- Covers a bench shaker's drive, carries its controls, sheds spills. 1,500 a year.
- Datum: middle of the base plate's top; y to the rear.
- Base plate 328 x 186; M4 screws from below at x 0 and ±143, y ±87.5.
- Posts orbit through the top at x ±123.5, y -52.5 and 72.5. Their seals need Ø31 holes in a flat outer face at z 60.
- A rotor reaches z 56.8; keep 1.8 clear.
- Front, tilted for reading: film 268 x 53. Behind it (x, distance up the slope): plungers Ø3.5 at ±89.5/33.5, ±42.5/16, ±17.5/16; panes 54 x 20 at ±30/33.5; M3 board supports at ±82/47, ±60/16, 0/16.
- Rear: a mains panel 78 wide, 43 high stands at the base's rear edge, x 79. The housing lifts off over it and keeps drips away.
- A 65 W supply inside needs air.
- One M4 earth stud.
- Wiped with 70% ethanol.

At this length and volume a sheet box beats a mould: DC01 steel, laser-cut, bent, welded at the sides and powder-coated. The sheet is 1.21 mm, which leaves 2.0 mm over the rotor; 1.5 mm sheet would leave 1.7.

The front leans back 18°. Over 60 mm of height that gives a slope of 63 mm, of which 58 stay flat between the bends, enough for the 53 mm film. Front and rear end in 15 mm return flanges, where nuts for the six base screws are welded. Small reliefs separate the bends at the top corners.

At the rear a notch 79.5 mm wide lets the housing come down over the mains panel with 0.75 mm on each side. The sheet freed there is bent out as an awning, 16 mm long and falling 10°, so drips fall clear of the panel. Nine upright slots of 24 x 3 mm let air through. Cut edges that a hand meets are broken by 0.2 mm.

CAD program (CadQuery, mm):

```python
"""Housing."""

from math import cos, radians, sin, tan
import cadquery as cq

M4_CLEAR = 4.5
M3_CLINCH = 4.2  # hole for self-clinching nuts and standoffs
EDGE_BREAK = 0.2  # on the cut edges that a hand meets
CASE_L, CASE_W, CASE_H, SLOPE = 335, 192, 60, 18
CASE_T, CASE_BEND, SEAM, RELIEF = 1.21, 1.21, 0.2, 0.6
CASE_R = CASE_BEND + CASE_T
SETBACK = CASE_H * tan(radians(SLOPE))
FLANGE = 15  # return flanges under front and rear
CASE_SCREW_X, CASE_SCREW_Y = 143, 87.5
REAR_Z, VENT, VENT_X, VENT_PITCH, VENTS = 31, (24, 3), -60, 8, 9
AWNING_Z, AWNING_L, AWNING_SLOPE = 46, 16, 10  # bent out of the rear wall, it carries drips past the mains entry
REAR_PANEL = (78, 43)
REAR_PANEL_X = 79
REAR_PLAY = 0.75
WINDOW_R = 2.5
WINDOW_X = 30
WINDOW_S = 33.5
ROUND_KEY_X = 89.5
ARROW_S = 16
ARROW_PITCH = 25
KEY_HOLE = 7
FILTER = (54, 20)
FILTER_PLAY = 0.8
AXIS_Y = 10
POST_X = 123.5
POST_Y = 62.5
CASE_EARTH = (115, 25)
COLLAR_SEAT = 31
NOTCH_W = REAR_PANEL[0] + 2 * REAR_PLAY
AWNING_W = NOTCH_W - 2 * CASE_T


def corners(x, y):
    return [(i * x, j * y) for j in (-1, 1) for i in (-1, 1)]


CASE_SCREWS = [(i * CASE_SCREW_X, j * CASE_SCREW_Y) for j in (-1, 1) for i in (-1, 0, 1)]
POSTS = corners(POST_X, POST_Y)
WINDOWS = [(i * WINDOW_X, WINDOW_S) for i in (-1, 1)]
ROUND_KEYS = [(i * ROUND_KEY_X, WINDOW_S) for i in (-1, 1)]
ARROW_KEYS = [(x, ARROW_S) for x, _ in WINDOWS]
KEYS = [ROUND_KEYS[0], *[(x + i * ARROW_PITCH / 2, s) for x, s in ARROW_KEYS for i in (-1, 1)], ROUND_KEYS[1]]
PANEL_STANDOFFS = [(-82, 47), (-60, 16), (0, 16), (60, 16), (82, 47)]
PANEL = cq.Plane((0, -CASE_W / 2, 0), (1, 0, 0), (0, -cos(radians(SLOPE)), sin(radians(SLOPE))))
REAR = cq.Plane((0, CASE_W / 2, REAR_Z), (1, 0, 0), (0, 1, 0))


def case_profile(x=0):
    """The housing seen from the side: y and z."""
    return (
        cq.Workplane("YZ", origin=(x, 0, 0))
        .polyline([(-CASE_W / 2, 0), (CASE_W / 2, 0), (CASE_W / 2, CASE_H), (SETBACK - CASE_W / 2, CASE_H)])
        .close()
    )


ROOF_FRONT = SETBACK - CASE_W / 2 + CASE_R * tan(radians(90 - SLOPE) / 2)  # where the flat of the roof ends
ROOF_REAR = CASE_W / 2 - CASE_R


def side_wall():
    """A side wall closes the profile; the ground welds that fill its seams and the corners' notches aren't drawn"""
    return (
        case_profile()
        .offset2D(-CASE_T - SEAM)
        .extrude(CASE_T)
        .edges("|X")
        .fillet(CASE_R - CASE_T - SEAM)
        .union(cq.Workplane().box(CASE_T, CASE_W - 2 * (FLANGE + SEAM), CASE_R, centered=(False, True, False)))
        .intersect(cq.Workplane().box(CASE_T, CASE_W, CASE_H - CASE_R - RELIEF, centered=(False, True, False)))
    )


def roof_holes():
    return (
        cq.Workplane(origin=(0, AXIS_Y, CASE_H))
        .pushPoints(POSTS)
        .circle(COLLAR_SEAT / 2)
        .extrude(-CASE_T)
    )


def panel_holes():
    return (
        cq.Workplane(PANEL)
        .pushPoints(WINDOWS)
        .rect(FILTER[0] + FILTER_PLAY, FILTER[1] + FILTER_PLAY)
        .extrude(-CASE_T)
        .edges(cq.selectors.ParallelDirSelector(PANEL.zDir))
        .fillet(WINDOW_R)
        .pushPoints(KEYS)
        .circle(KEY_HOLE / 2)
        .extrude(-CASE_T)
        .pushPoints(PANEL_STANDOFFS)
        .circle(M3_CLINCH / 2)
        .extrude(-CASE_T)
        .pushPoints([CASE_EARTH])
        .circle(2)
        .extrude(-CASE_T)
    )


def rear_holes():
    return (
        cq.Workplane(REAR)
        .center(VENT_X, 0)
        .rarray(VENT_PITCH, 1, VENTS, 1)
        .slot2D(*VENT, 90)
        .extrude(-CASE_T)
    )


def awning_point(radius, along):
    """A point of the awning, by its distance from the bend's axis and along the slope."""
    s, c = sin(radians(AWNING_SLOPE)), cos(radians(AWNING_SLOPE))
    return (CASE_W / 2 + CASE_BEND - radius * s + along * c, AWNING_Z - radius * c - along * s)


housing = (
    case_profile(-CASE_L / 2)
    .extrude(CASE_L)
    .edges("|X")
    .fillet(CASE_R)
    .faces("<X or >X")
    .shell(-CASE_T)
    .cut(cq.Workplane().box(2 * CASE_L, CASE_W - 2 * FLANGE, 2 * CASE_R))
)

# Reliefs where two bends meet leave a notch in each top corner
knee = CASE_H / cos(radians(SLOPE)) - CASE_R * tan(radians(90 - SLOPE) / 2) - RELIEF
housing = housing.cut(
    cq.Workplane(PANEL)
    .workplane(offset=1 - 4 * CASE_R)
    .center(0, knee)
    .rarray(CASE_L, 1, 2, 1)
    .box(2 * CASE_R, 4 * CASE_R, 4 * CASE_R, centered=(True, False, False))
).cut(
    cq.Workplane(origin=(0, ROOF_FRONT, CASE_H - CASE_R - RELIEF))
    .rarray(CASE_L, 1, 2, 1)
    .box(2 * CASE_R, CASE_W, 2 * CASE_R, centered=(True, False, False))
)

# The roof is bent down at both ends to meet the side walls
roof = (
    cq.Workplane(origin=(0, ROOF_FRONT + RELIEF, CASE_H - 2 * CASE_R))
    .box(CASE_L, ROOF_REAR - ROOF_FRONT - 2 * RELIEF, 2 * CASE_R, centered=(True, False, False))
    .edges("|Y and >Z")
    .fillet(CASE_R)
    .faces("<Y or >Y or <Z")
    .shell(-CASE_T)
)
wall = side_wall()
housing = (
    housing.union(roof)
    .union(wall.translate((-CASE_L / 2, 0, 0)))
    .union(wall.translate((CASE_L / 2 - CASE_T, 0, 0)))
)

housing = (
    housing.cut(roof_holes())
    .cut(panel_holes())
    .cut(rear_holes())
    .cut(cq.Workplane().pushPoints(CASE_SCREWS).circle(M4_CLEAR / 2).extrude(CASE_T))
)

# The housing comes down over the rear panel
housing = housing.cut(
    cq.Workplane(origin=(REAR_PANEL_X, CASE_W / 2, 0))
    .box(NOTCH_W, 2 * FLANGE, AWNING_Z + RELIEF, centered=(True, True, False))
)
awning = (
    cq.Workplane("YZ", origin=(REAR_PANEL_X - AWNING_W / 2, 0, 0))
    .moveTo(CASE_W / 2, AWNING_Z + RELIEF)
    .lineTo(CASE_W / 2, AWNING_Z)
    .tangentArcPoint(awning_point(CASE_BEND, 0), relative=False)
    .lineTo(*awning_point(CASE_BEND, AWNING_L))
    .lineTo(*awning_point(CASE_R, AWNING_L))
    .lineTo(*awning_point(CASE_R, 0))
    .tangentArcPoint((CASE_W / 2 - CASE_T, AWNING_Z), relative=False)
    .lineTo(CASE_W / 2 - CASE_T, AWNING_Z + RELIEF)
    .close()
    .extrude(AWNING_W)
)
housing = housing.union(awning)


def is_broken(edge):
    """Whether an edge lies round an end, under a side wall or on the outside of the rear."""
    c = edge.Center()
    end = abs(c.x) > CASE_L / 2 - 0.01
    skirt = abs(c.x) > CASE_L / 2 - CASE_T - 0.01 and c.z < 0.01 and edge.Length() > CASE_W / 2
    rear = c.y > CASE_W / 2 - 0.1
    return c.z <= AWNING_Z and (end or skirt or rear)


# The cut edges round both ends, and of vents, notch and awning at the rear, are broken
edges = housing.edges("not |X").filter(is_broken).vals()
lip = housing.edges("|X").filter(lambda e: e.Center().y > CASE_W / 2 + AWNING_L).vals()
housing = housing.newObject(edges + lip).chamfer(EDGE_BREAK)

result = housing
```
